Upper frame of a pen-shaped electronic pipette, 4,000 a year. Heights count from its foot, positions from the barrel's axis.

- Barrel, unscrewed by hand: 15.5 mm outside, 13.2 mm bore, M14 x 0.75 thread.
- Drive in the barrel: ends at -12 mm, beyond 2.75 mm ahead at -10.2 mm, its 8 mm motor at +3 mm. It hangs by two ledges at -24.35 mm, on flats 10.4 mm apart.
- Cell, fitted from behind: 10.5 x 44.8 mm with its plus button, which is 3.7 mm across. Reversed, it must stay dead.
- Ejector rod: 2.4 mm, 5.3 mm ahead, sliding 4 mm.
- Display unit: 9.4 mm ahead, two screws at 65.3 mm.
- Dosing button: 12.7 mm, 1.6 mm behind, stem 3 mm. The ejector's head, sliding in front, must not press it.
- Loads 115 mm below the foot: 20 N sideways with 50 N up, or 45 N down.
- At most 18 mm wide. Drips, isopropanol wipes.

At 4,000 a year a mould pays for a frame with this many seats, and PEI stands up to isopropanol. The cell's bay is 11.2 mm wide and opens to the back, so its core draws straight out. With 15.5 mm outside, about 1.5 mm of wall is left at the bay's edge.

A threaded spigot carries the barrel. The side load gives 20 N x 115 mm = 2,300 Nmm; over about 145 mm³ that is 16 MPa. Two hooks reach down beside the motor and hold the drive's ledges by 0.5 mm. The barrel's bore leaves them 0.05 mm to spread, so the drive cannot drop while the barrel is on.

A rib stands 0.6 mm proud of the plus contact. The cell's button passes behind it, but a flat end stops on it.

The ring behind the button is fixed, so the ejector's head slides without taking the button along. Raised collars round the holes for rod and stem turn drips away, and two windows drain the cup under the button.

CAD program (CadQuery, mm):

```python
"""Body."""

from math import acos, atan2, cos, hypot, radians, sin, tan
import cadquery as cq

DRAFT = 0.6
LEAN = tan(radians(DRAFT))
R = 7.75
BARREL_BORE = 13.2
BARREL_THREAD = 14
THREAD_L = 6.5
SPIGOT_L = 12
KEY_STEP = 2
KEY_FACE = -2.65
TONGUE_X = 5.3
TONGUE_W = 5
CATCH = 24.5
HOOK = 0.6
ROD_D = 2.4
ROD_Y = -5.3
ROD_BOSS_R = 2.3
CHIMNEY = 71.6
CIRCLIP_Z = 13.6
CIRCLIP_T = 0.4
MOTOR_BORE = 8.2
SLOPE = 18
FRONT = -18.7
SEAM_Y = -9.4
TOP_Y = 1.6
CLIP_W = 13.5
BODY_TOP, HEAD_BOTTOM, HEAD_TOP, CROWN = 66, 72.8, 79.6, 90
FLARE, BULGE = (1.5, 14.5), (60.5, 63.5)
HEAD_R = 8.05
RING_BORE = 6.9
NECK_FLAT = -1.9
SOCKET_L = 4.5
BAY_W = 11.2
BAY_FLOOR = 5.6
BAY_FRONT = -7.9
CEILING = 70.5
COVER_Y = 3
CELL_Y = 1.3
POST_W, POST_BACK, LOW_POST, HIGH_POST = 4.4, 5.3, (BAY_FLOOR - 0.5, 9.5), (59.5, 63)
CONTACT_T = 0.25
CONTACT_L = 6
CONTACT_R = 0.5
PILOT = 1.4
CLEAR = 1.9
HEAD_ROOM = 3.5
COVER_SCREWS, CLIP_SCREW_X, CLIP_SCREW_Z = (7.8, 61.2), 3.5, 65.3
WIRE_X = 3.1
WIRE_Y = -1.5
DUCT_X = 3.5
DUCT_Z = 61.3
DUCT_D = 2
NECK_FLOOR = 72
NECK_TOP = 77.2
NECK_BORE = 5.7
STEM_D = 3
SPRING_SEAT = 75
LEG_X = 3.85
LEG_W = 1.5
BARB_Z = 74.5
BOARD_T = 0.8
TOP_BOARD_Z = 66.6
TOP_BOARD_W = 12.2
TOP_BOARD_FRONT = -3.2


def turned(*profile):
    """A solid of revolution about Z through (radius, height) points."""
    return cq.Workplane("XZ").polyline(profile).close().revolve(360, (0, 0, 0), (0, 1, 0))


def across(*profile, width=30):
    """A prism along X through (y, z) points."""
    return cq.Workplane("YZ").polyline(profile).close().extrude(width / 2, both=True)


def cone(low, high, height, base):
    """An upright cone with these radii at its low and high end."""
    return cq.Workplane(obj=cq.Solid.makeCone(low, high, height, cq.Vector(*base)))


def drafted(plane, centre, width, height, start, end, radius=0, draft=DRAFT):
    """A rectangle of that size at start, growing by the draft until end, both along the plane's normal."""
    grow = abs(end - start) * tan(radians(draft))
    sections = []
    for level, more in ((start, 0), (end, grow)):
        section = cq.Sketch().rect(width + 2 * more, height + 2 * more)
        if radius:
            section = section.vertices().fillet(radius + more)
        sections.append(section.moved(cq.Location(cq.Vector(*centre, level))))
    return cq.Workplane(plane).placeSketch(*sections).loft(ruled=True)


def along_y(width, heights, start, end, x=0, radius=0, draft=DRAFT):
    """A drafted pocket or rib from y = start to y = end."""
    return drafted("XZ", (x, sum(heights) / 2), width, heights[1] - heights[0], -start, -end, radius, draft)


def pin_y(diameter, z, start, end, x=0):
    """A cylinder from y = start to y = end."""
    return cq.Workplane("XZ", origin=(x, start, z)).circle(diameter / 2).extrude(start - end)


def on_slope(height, y):
    return y, height + (y - FRONT) * tan(radians(SLOPE))


def plan(z, radius, centre, half, front):
    """A round back whose straight flanks run to a flat front."""
    angle = atan2(front - centre, half) + acos(radius / hypot(half, centre - front))
    x, y = radius * cos(angle), centre + radius * sin(angle)
    return (
        cq.Workplane("XY", origin=(0, 0, z))
        .moveTo(-x, y)
        .lineTo(-half, front)
        .lineTo(half, front)
        .lineTo(x, y)
        .threePointArc((0, centre + radius), (-x, y))
        .close()
        .val()
    )


def hull(wall=0):
    """The outside of body and cover, or what lies a wall inside it."""
    half = CLIP_W / 2 + (SEAM_Y - FRONT) * LEAN
    levels = ((0, R, 0), (BULGE[0], R, 0), (BULGE[1], R, TOP_Y), (NECK_FLOOR, R, TOP_Y), (CROWN, HEAD_R, TOP_Y))
    sections = [plan(z, radius - wall, centre, half - wall, SEAM_Y + wall) for z, radius, centre in levels]
    return cq.Workplane(obj=cq.Solid.makeLoft(sections, True))


def flare(wall=0):
    """The blend from the barrel into the rib behind the clip, or what lies a wall inside it."""
    inner, outer = R - wall, 11.6 - wall
    return (
        cq.Workplane("XZ")
        .moveTo(0, 0)
        .lineTo(inner, 0)
        .lineTo(inner, FLARE[0])
        .tangentArcPoint((outer, FLARE[1]), relative=False)
        .lineTo(outer, CROWN)
        .lineTo(0, CROWN)
        .close()
        .revolve(360, (0, 0, 0), (0, 1, 0))
    )


def layer(low, high, start, end):
    """What lies between two sloping planes, from y = start to y = end."""
    return across(on_slope(low, start), on_slope(low, end), on_slope(high, end), on_slope(high, start))


def neck(radius, flat, start, end, draft):
    """A drafted D, its flat to the front."""
    grow = (end - start) * tan(radians(draft))
    return cone(radius, radius + grow, end - start, (0, TOP_Y, start)).intersect(
        across((flat, start), (flat - grow, end), (15, end), (15, start))
    )


def cell_bay():
    """The room for cell and top board, and the opening that the cover fills."""
    half, back = BAY_W / 2, 12
    flank = half - (COVER_Y - BAY_FRONT) * LEAN
    section = [(-flank, BAY_FRONT), (flank, BAY_FRONT), (half, COVER_Y), (10, COVER_Y), (10, back), (-10, back), (-10, COVER_Y), (-half, COVER_Y)]
    room = cq.Workplane("XY").polyline(section).close().extrude(HEAD_TOP).faces("<Y").edges("|Z").fillet(4)
    floor = [(y, BAY_FLOOR - (y - COVER_Y) * LEAN) for y in (FRONT, back)]
    ceiling = [(y, CEILING + (y - COVER_Y) * LEAN) for y in (back, 0)]
    room = (
        room.intersect(across(*floor, *ceiling, on_slope(BODY_TOP - 1.5, FRONT)))
        .cut(along_y(20, (0, FLARE[1] + 1), -3, FRONT, draft=0).cut(flare(1.25)))
        .union(along_y(TOP_BOARD_W + 0.2, (TOP_BOARD_Z - 0.05, TOP_BOARD_Z + BOARD_T + 0.1), TOP_BOARD_FRONT, COVER_Y + 1))
    )
    for side in (-1, 1):  # seats for the clip's screws
        room = room.union(pin_y(HEAD_ROOM, CLIP_SCREW_Z, BAY_FRONT, -4, x=CLIP_SCREW_X * side))
    return room


def spigot():
    """The threaded spigot for the barrel, stepped to key the chassis, and two hooks, which the barrel locks"""
    thread, pilot, end = BARREL_THREAD / 2, BARREL_BORE / 2 - 0.05, -CATCH - 2
    solid = turned((0, 0), (thread, 0), (thread, 0.45 - THREAD_L), (pilot, -THREAD_L), (pilot, end), (0, end))
    waste = across((-9, end), (9, end), (9, -SPIGOT_L), (KEY_FACE, -SPIGOT_L), (KEY_FACE, KEY_STEP - SPIGOT_L), (-9, KEY_STEP - SPIGOT_L))
    hook = ((TONGUE_X, -SPIGOT_L), (TONGUE_X, -CATCH), (TONGUE_X - HOOK, -CATCH), (TONGUE_X - HOOK, -CATCH - 0.5), (TONGUE_X + 0.2, end), (R, end), (R, -SPIGOT_L))
    for side in (-1, 1):
        waste = waste.cut(
            cq.Workplane("XZ").polyline([(side * x, z) for x, z in hook]).close().extrude(TONGUE_W / 2, both=True)
        )
    return solid.cut(waste)


def socket_core():
    """The room for the motor and the sensor's leads, with the holes for rod and leads"""
    bore, depth = MOTOR_BORE / 2 + 0.05, SOCKET_L + SPIGOT_L + 1
    core = (
        cone(bore + depth * LEAN, bore, depth, (0, 0, SOCKET_L - depth))
        .union(drafted("XY", (0, bore), 1.6, 1.2, SOCKET_L, SOCKET_L - depth, 0.4))
        .union(drafted("XY", (0, ROD_Y - 0.5), ROD_D + 0.4, 5, -0.05, SOCKET_L - depth))
        .union(cone(ROD_D / 2 + 0.17, ROD_D / 2 + 0.06, LOW_POST[1] + 1.5, (0, ROD_Y, -1)))
    )
    for side in (-1, 1):
        core = core.union(drafted("XY", (WIRE_X * side, WIRE_Y + 0.9), 1.5, 2.6, BAY_FLOOR + 0.5, SOCKET_L - 1, 0.7))
    return core


def top_core():
    """The ring's bore, the neck's cup round the raised hole for the button's stem, and the rod's hole"""
    return (
        cone(RING_BORE - 0.05, RING_BORE - 0.05 + 12 * LEAN, 12, (0, TOP_Y, HEAD_TOP))
        .intersect(layer(NECK_TOP, NECK_TOP + 20, FRONT, 15))
        .union(neck(NECK_BORE, NECK_FLAT + 1.3, NECK_FLOOR, CROWN, DRAFT))
        .cut(cone(2.85, 2.8, SPRING_SEAT - NECK_FLOOR, (0, TOP_Y, NECK_FLOOR)))
        .union(cone(STEM_D / 2 + 0.14, STEM_D / 2 + 0.2, 5.5, (0, TOP_Y, CEILING - 0.3)))
        .union(
            cq.Workplane("XY", origin=(0, ROD_Y, HIGH_POST[0] - 1.5))
            .circle(ROD_D / 2 + 0.1)
            .extrude(CROWN - HIGH_POST[0])
        )
    )


def drains():
    """Two windows in the neck's flat: they drain its cup and catch the button's barbs"""
    return [along_y(LEG_W + 0.4, (NECK_FLOOR, BARB_Z), NECK_FLAT + 1.4, NECK_FLAT - 0.1, x=LEG_X * side, draft=0) for side in (-1, 1)]


body = (
    hull()
    .intersect(flare())
    .cut(layer(HEAD_TOP, HEAD_TOP + 20, FRONT, 15))
    .cut(across(on_slope(BODY_TOP, FRONT), on_slope(BODY_TOP, NECK_FLAT), (NECK_FLAT + 0.15, CROWN), (FRONT, CROWN)))
)
for height in (BODY_TOP, HEAD_BOTTOM):  # the seams of the band under the ring
    body = body.cut(layer(height - 0.1, height + 0.15, NECK_FLAT - 0.2, 12).cut(hull(0.05)))
# keeps spills out of the rod's hole
body = body.union(cone(ROD_BOSS_R + 0.15, ROD_BOSS_R + 0.1, 2.4, (0, ROD_Y, CHIMNEY - 2.4)))
body = body.union(spigot())

bay = cell_bay()
for heights in (LOW_POST, HIGH_POST):  # posts for the contacts and the cover's screws, which also guide the rod
    bay = bay.cut(along_y(POST_W, heights, POST_BACK, SEAM_Y, radius=CONTACT_R + 0.1))
# a rib that only the cell's button reaches past, so that a reversed cell makes no contact
bay = bay.cut(along_y(3.2, (HIGH_POST[0] - CONTACT_T - 0.6, HIGH_POST[0] + 0.5), CELL_Y - CONTACT_L / 2 - 0.3, SEAM_Y))
for side in (-1, 1):  # ribs that carry the cell, keep the leads off the rod and stop its circlip
    bay = bay.cut(along_y(1.1, (CIRCLIP_Z + CIRCLIP_T + 0.03, HIGH_POST[0] + 1), CELL_Y - 5.07, SEAM_Y, x=1.95 * side))
body = body.cut(bay)

for side in (-1, 1):
    body = body.cut(pin_y(CLEAR, CLIP_SCREW_Z, SEAM_Y, BAY_FRONT, x=CLIP_SCREW_X * side))
    body = body.cut(pin_y(DUCT_D, DUCT_Z, SEAM_Y, -6, x=DUCT_X * side))
for z in COVER_SCREWS:
    body = body.cut(pin_y(PILOT, z, -0.3, POST_BACK))
for core in (socket_core(), top_core(), *drains()):
    body = body.cut(core)

result = body
```
